Please design the pane that closes the lit opening in a toy robot's chest. Two red lamps should make it glow red all over. Children will press and knock it.

It lies in a bed whose flat floor is a rim 2.3 to 2.8 mm wide round the opening. Datum is the middle of the bed's lower edge, on the floor. The bed is 33.4 mm high, 47.4 wide at the bottom and 49.4 at the top, with corners of about 1.5 mm. A notch 6.4 wide and 3 high continues it upward in the middle. In the notch's floor, 34.5 mm above the datum, is a free round pocket, 3.2 across and 0.4 deep.

A 0.3 mm film covers the floor except in the notch. The pane should follow the bezel, an upright cylinder of 160 mm radius whose crest is 3.8 mm in front of the floor. 50,000 a year.

The pane has to be clear red and survive knocks, so it is polycarbonate, tinted through and injection moulded. Acrylic is as clear but cracks more easily.

The back is flat, because it presses on a flat film. The front is a cylinder of 160.2 mm radius, so it stands 0.2 mm proud of the bezel and hides small errors in depth. That makes the pane 3.7 mm thick in the middle and 1.8 at the upper corners. The thick middle costs some cooling time, but the mould stays two plain halves.

The outline leaves 0.1 to 0.2 mm all round for cement and narrows forward by 0.75 degrees, so that it leaves the mould. A tab, 6.2 mm wide, fills the notch. The plastic enters at the tab's back, outside the lit field, and the clipped stub has 0.3 + 0.4 = 0.7 mm of room over the pocket.

CAD program (FreeCAD, mm):

```python
"""Chest window, drawn where it sits on the robot: its front faces -y and z is up. The brief's datum lies at (0, -37.2, 204.8)."""

import math
import FreeCAD as App
import Part
from FreeCAD import Vector

RIB_DRAFT = 0.75  # of the pane's edge, in degrees
REACH = 45  # the blank is extruded to y = -45, past the curved front that trims it
WAIST_Z, TORSO_TOP = 168, 272
WINDOW = [(0, 241), (3, 241, 0.5), (3, 238), (24.5, 238, 1.5), (23.5, 205, 1.5), (0, 205)]
WINDOW_Y, WINDOW_R, WINDOW_BED = -41, 160, -37.2
FILM = 0.3  # thickness of the film behind the pane


def slope(degrees):
    return math.tan(math.radians(degrees))


def outline(corners, y, by):
    """A wire at y from its clockwise corners (x, z) or (x, z, radius), inset by a distance."""
    points, turns = [Vector(c[0], y, c[1]) for c in corners], []
    for k, (corner, at) in enumerate(zip(corners, points)):
        come = (at - points[k - 1]).normalize()
        go = (points[(k + 1) % len(points)] - at).normalize()
        angle = (come * -1).getAngle(go) / 2
        if angle > 1.5707:
            continue  # a point along a straight side
        n1, n2 = Vector(0, 1, 0).cross(come), Vector(0, 1, 0).cross(go)
        at = at + (n1 + n2) * (by / (1 + n1.dot(n2)))
        if len(corner) == 3:
            radius = corner[2] - by
            run = radius / math.tan(angle)
            middle = at + (go - come).normalize() * (radius / math.sin(angle) - radius)
            turns.append((at - come * run, middle, at + go * run))
        else:
            turns.append((at,))
    edges = []
    for k, turn in enumerate(turns):
        edges.append(Part.LineSegment(turns[k - 1][-1], turn[0]).toShape())
        if len(turn) == 3:
            edges.append(Part.Arc(*turn).toShape())
    return Part.Wire(edges)


def symmetric(corners):
    """The corners of a whole outline from those of its +x half."""
    return [*corners, *((-c[0], *c[1:]) for c in reversed(corners) if c[0])]


def prism(corners, by, y0, y1, draft=RIB_DRAFT):
    """An inset outline drawn in x and z, extruded from y0 to y1 and narrowing on the way."""
    narrowing = abs(y1 - y0) * slope(draft)
    return Part.makeLoft([outline(corners, y0, by), outline(corners, y1, by + narrowing)], True, True)


def window_curve(proud=0.0):
    """The cylinder that the chest window and its bezel lie on."""
    return Part.makeCylinder(WINDOW_R + proud, TORSO_TOP - WAIST_Z, Vector(0, WINDOW_Y + WINDOW_R, WAIST_Z))


window = prism(symmetric(WINDOW), -0.1, WINDOW_BED - FILM, -REACH, RIB_DRAFT)
window = window.common(window_curve(0.2))

result = window
Part.show(result)
```
